An M3 bolt clamps a plastic cover over a bonded carbon tube in a drone's frame, and this piece keeps its tension off both. It stands on a threaded insert of 4 mm outside and 3 mm inside diameter, and reaches up toward a washer with a 3.2 mm bore that lies on the cover, 25.0 mm above the insert. On the way it passes a 4.2 mm hole through the tube. If the tube's bond let go, rotor thrust would pull on one bolt with up to 155 N, so the bolt is tightened beyond that. The cover must still be held firmly. A hundred are used a year, outdoors in dry weather.

The bolt's tension should run from washer to insert through metal, since plastic creeps and a thin tube wall can be crushed. A plain sleeve does that. Brass rod of 4 mm diameter is drilled through and parted to length in the lathe, which leaves both ends square.

The outside diameter leaves 0.1 mm a side in the tube's hole, and the 3.1 mm bore lets an M3 bolt through. The ring between them has 5.0 mm², so 155 N gives 31 MPa. Brass carries twice that easily.

Length is the dimension that matters. At 24.9 mm the sleeve is 0.1 mm shorter than the stack. The washer presses the cover down by that amount and then lands on the sleeve. A longer one than 25 mm would leave the cover loose.

The part in build123d (millimetres):

```python
"""Fork sleeve."""

from build123d import *

TUBE = 12
TUBE_Z = 8
SPINE_H = 25
SLEEVE_D, SLEEVE_BORE, SLEEVE_NIP = 4, 3.1, 0.1  # takes a bolt's preload from washer to insert, past cap and tube
ARM_DROP = 2
FORK_PART_Z = TUBE_Z - ARM_DROP + TUBE / 2
FORK_FLOOR_Z = FORK_PART_Z - TUBE
SLEEVE_L = SPINE_H - FORK_FLOOR_Z - SLEEVE_NIP
BASE = (Align.CENTER, Align.CENTER, Align.MIN)

with BuildPart() as sleeve:
    Cylinder(SLEEVE_D / 2, SLEEVE_L, align=BASE)
    Hole(SLEEVE_BORE / 2)

result = sleeve.part
```
